Behind a cleaning machine a drying beam trails on an arm that swings about an upright pivot. The swing must end at 24° to each side, against the frame. Measure from the pivot, x to the rear and y to the side; z is up from the floor.

- Arm: 40 mm wide and 25 mm high, its middle at z 79 with the beam down. Lifted, its top reaches about z 110 at the stop.
- Rear axle beam: rear face at x 120, from z 154 to 214. A frame rail crosses behind it at y 110, with its lower edge at z 190.
- Springs run across in front of x 118, at the arm's height.
- Keep at least 55 mm above the floor.
- When the beam's end is caught, the arm strikes with 5,000 N, square to its own side.
- Wet floor, grit. 1,000 a year, one for each side.

The stop has to bring a heavy sideways blow from the low arm up to the axle beam. A plate set across the machine is stiff in that direction, so I cut a leg from 12.7 mm S235, weld it to the beam's rear face and powder-coat it.

It reaches from z 62 to 190: low enough for the arm in its lowest place, and just under the rail. The edge that the arm meets is straight and upright, so the angle is the same with the arm up or down. At 24° the arm's side touches the rear corner at y = 132.7 × tan 24° + 20 / cos 24° = 81 mm.

The leg is 28 mm wide at its foot and widens to 72 mm at the axle beam, following the bending moment. There, 75 mm above the blow, the sideways part gives 4,570 × 75 / 10,970 = 31 MPa and the forward part 2,030 × 75 / 1,935 = 79 MPa. Their sum of 110 MPa is under half the yield. The plate is flat, so turned over it fits the other side.

The part in CadQuery (millimetres):

```python
"""Swing stop."""

import cadquery as cq

REAR_FOOT_Z = 214
SLAB = 12.7
BEAM_H = 60
BEAM_Z = REAR_FOOT_Z
SWING_STOP_Z = (62, 190)


def make_swing_stop():
    """Drawn outward from the edge that the arm meets, and up from the floor."""
    low, high = SWING_STOP_Z
    return (
        cq.Workplane("XY")
        .polyline([(0, low), (28, low), (72, BEAM_Z - BEAM_H), (72, high), (0, high)])
        .close()
        .extrude(SLAB)
        .edges("|Z and (<X or >Y)")
        .fillet(4)
        .edges(cq.selectors.NearestToPointSelector((28, low, SLAB / 2)))
        .fillet(8)
        .edges(cq.selectors.NearestToPointSelector((72, BEAM_Z - BEAM_H, SLAB / 2)))
        .fillet(20)
    )


result = make_swing_stop()
```
